We need the tread of a fold-up step on which the driver of a lifting cart rides. Quantity: 100 a year, one per cart.

Datum is the hinge axis, which runs across the cart. Folded, the tread stands upright behind the body; lowered, it swings 90° to level. Two 8 mm ribs with inner faces 413 mm apart carry it from below and hold the hinge pins. Ribs and chassis lugs will be cut to suit your underside.

Folded, the tread's face rests on two pot magnets, 32 mm across and 8 mm high. Their faces are 30 mm ahead of the axis, with centres 23 mm above it and 90 mm either side of the middle. The body is 830 mm wide, and its rear face lies 45 mm ahead of the axis.

The rider weighs up to 120 kg and may stand anywhere. Expect wet shoes and knocks.

Between the ribs the tread is a plate spanning 413 mm. With the whole rider on its middle, the moment is 1,180 x 413 / 4 = 122 N m. A 4 mm plate 340 mm long has 907 mm³, so it sees 134 MPa. If the rider stands at one end and only half that length carries, it sees 269, still under the 355 of S355. A 3 mm plate would see about 480 there, so I take 4 mm.

The tread is 600 mm wide, room for two feet side by side. It is laser-cut and both sides are bent down. These flanges stiffen the parts outside the ribs. They are 60 mm deep at most and taper toward both ends.

The tread runs 25 mm past the hinge toward the body. That tail's corner swings on √(30² + 25²) = 39 mm and would strike the magnets, whose faces are only 30 mm away. Two notches, 40 mm wide, let them pass. The rest of the tail clears the body, which is 45 mm away.

On bare painted plate, wet shoes would slip. So once the tread is welded to its ribs and painted, and before anyone rides on it, its top gets a covering of coarse self-adhesive anti-slip sheet, about 1 mm thick, to within 10 mm of the edges. A patch 40 mm wide stays free at each magnet, from the notch to 45 mm behind the hinge. The magnets touch the tread from 7 to 39 mm behind the hinge, so they still meet the plate. Folded, the tread stands 15 mm from the body, which leaves the sheet 14. The sheet wears, and must be renewed before it is smooth.

The model, in build123d:

```python
"""The step's tread, lowered but drawn upside down: x runs across the cart, y away from the body, and z down.
The origin lies on the top face, in the middle of the width; the hinge axis runs along x at y = 0, z = 30.
The anti-slip sheet, stuck on the top after painting, isn't drawn."""

import math
from build123d import *

PLATFORM_HALF = 300
PLATFORM_LONG = 340
PLATFORM_T = 4
CATCH_Y = 90
CATCH_D = 32
CUT = Mode.SUBTRACT


def sin(degrees):
    return math.sin(math.radians(degrees))


def tan(degrees):
    return math.tan(math.radians(degrees))


def outline(corners):
    """A closed outline through (x, y) corners; a third number is the radius of that corner."""
    runs = []
    for a, b, c in zip(corners[-1:] + corners[:-1], corners, corners[1:] + corners[:1]):
        point, radius = Vector(*b[:2]), b[2] if len(b) > 2 else 0
        back, on = (Vector(*a[:2]) - point).normalized(), (Vector(*c[:2]) - point).normalized()
        half = back.get_angle(on) / 2
        runs.append([point + back * (radius / tan(half)), point + (back + on).normalized() * (radius / sin(half) - radius), point + on * (radius / tan(half))] if radius else [point])
    with BuildSketch() as sketch:
        with BuildLine():
            for run, following in zip(runs, runs[1:] + runs[:1]):
                if len(run) == 3:
                    ThreePointArc(*run)
                if (run[-1] - following[0]).length > 1e-6:
                    Line(run[-1], following[0])
        make_face()
    return sketch.sketch


def folded(line, thickness, radius):
    """The section of bent sheet: one face follows the line, the metal lies on its left, and each bend has that inside radius."""
    ways = [Vector(b[0] - a[0], b[1] - a[1]).normalized() for a, b in zip(line, line[1:])]
    face, back = [], []
    for point, u, v in zip(line, ways[:1] + ways, ways + ways[-1:]):
        left, turn = Vector(-u.Y - v.Y, u.X + v.X) * (thickness / (1 + u.dot(v))), u.cross(v).Z
        face.append((*point, 0 if abs(turn) < 1e-9 else radius + thickness * (turn > 0)))
        back.append((point[0] + left.X, point[1] + left.Y, 0 if abs(turn) < 1e-9 else radius + thickness * (turn < 0)))
    return outline(face + back[::-1])


t, deep = PLATFORM_T, 60
with BuildPart() as tread:
    with BuildSketch(Plane.XZ.offset(25)):
        add(folded([(-PLATFORM_HALF, deep), (-PLATFORM_HALF, 0), (PLATFORM_HALF, 0), (PLATFORM_HALF, deep)], t, t))
    extrude(amount=-PLATFORM_LONG - 25)
    with BuildSketch(Plane.YZ):
        Polygon((-25, 30), (PLATFORM_LONG - 70, deep), (PLATFORM_LONG, 20), (PLATFORM_LONG, deep + 5), (-25, deep + 5), align=None)
    extrude(amount=PLATFORM_HALF, both=True, mode=CUT)
    with Locations((-CATCH_Y, 5, 0), (CATCH_Y, 5, 0)):
        Box(CATCH_D + 8, 40, t, align=(Align.CENTER, Align.MAX, Align.MIN), mode=CUT)  # the tail swings past the magnets

result = tread.part
```
